The knee is driven through a link, and this crank turns the drive's torque into force on that link. We need four a year.

Datum: the drive's output face, z = 0, with the link's pin toward +y. The output has a 36 mm pilot 2.5 mm high, six M6 threads on a 62 mm circle and a 5 mm dowel at y = 31. It turns inside a 106 mm opening in the thigh wall, whose inner face is at z = 6; beyond the opening you must stay clear of that face.

The pin's axis is at y = 52 and its end is 14 mm across. The link runs from z = 17.75 onward. A second cheek holds the pin's other end. It is screwed to your inner face by three M6 on a 20 mm circle, with 6 mm dowels at the centre and at y = -30.

Peak torque is 320 N m. Near both ends of travel the link carries 16 kN, and 7.4 kN of that reaches your end of the pin.

Two levels solve the fit with the thigh wall. Up to z = 6.5 the crank is a 76 mm disc that turns inside the opening. The arm to the pin starts only there, 0.5 mm clear of the wall's inner face, and is 11 mm thick.

The total of 17.5 mm leaves 0.25 mm to the link. It also sinks the six M6 heads 8 mm deep, below the face the link sweeps over, with 9.5 mm of metal under them.

The pin is pressed into a 14 mm hole. Over 10.5 mm of seat, 7.4 kN gives 7,400/(14 × 10.5) = 50 MPa, which 7075-T6 bears easily. The eye has a 13 mm radius and runs into the hub along straight tangents.

Milling from plate reaches both levels from two sides. The pin holes in crank and second cheek are finished together, so the pin stands square to the link.

CAD program (OpenSCAD, mm):

```openscad
// Knee crank. The cheek on the output.

$fn = 180;

CLEAR = 6.6;  // ISO 273 medium hole for M6
SINK = 11;  // counterbore for M6
TIGHT = 0.03;
SLIP = 0.03;
LEAD = 0.4;

// The output of the large drive
PILOT = 36;
SCREW_CIRCLE = 62;
DOWEL = 5;

SIX = [0:60:300];
THREE = [90, 210, 330];
KNEE_CRANK = 52;
CRANK_T = 17.5;
LINK_PIN = 15;
CHEEK_DOWELS = [[0, 0], [0, -30]];

PILOT_DEPTH = 3;
GRIP = 9.5;  // metal under the heads of the output's screws
ARM_Z = CRANK_T - 11;  // underside of the arm
eps = 0.01;

module polar(d, angles)
    for (a = angles)
        rotate([0, 0, a]) translate([d / 2, 0, 0]) children();

module bore(d, start, end)
    translate([0, 0, start]) cylinder(d = d, h = end - start);

// A bore that fits, with a lead-in at its mouth, from z = 0 upward.
module seat(d, depth, lead = LEAD) {
    bore(d, -eps, depth);
    translate([0, 0, -eps])
        cylinder(r1 = d / 2 + lead + eps, r2 = d / 2, h = lead + eps);
}

// Clearance hole through the crank, counterbored from the top as far as head.
module sunk(head) {
    bore(CLEAR, -eps, CRANK_T + eps);
    bore(SINK, head, CRANK_T + eps);
}

// Where the crank lies on the output: pilot bore, dowel hole and counterbored screws.
module output_seat() {
    seat(PILOT, PILOT_DEPTH);
    translate([0, SCREW_CIRCLE / 2, 0]) bore(DOWEL + SLIP, -eps, CRANK_T + eps);
    polar(SCREW_CIRCLE, SIX) sunk(GRIP);
}

difference() {
    union() {
        cylinder(d = 76, h = CRANK_T);
        translate([0, 0, ARM_Z])
            linear_extrude(CRANK_T - ARM_Z)
                hull() {
                    circle(r = 38);
                    translate([0, KNEE_CRANK]) circle(r = 13);
                }
    }

    output_seat();

    // link pin, entered from the top
    translate([0, KNEE_CRANK, CRANK_T])
        rotate([180, 0, 0]) seat(LINK_PIN - 1, CRANK_T - ARM_Z + eps);

    // cheek screws and dowels
    polar(20, THREE) bore(6, -eps, CRANK_T + eps);
    for (spot = CHEEK_DOWELS)
        translate(spot) bore(6 - TIGHT, -eps, CRANK_T + eps);
}
```
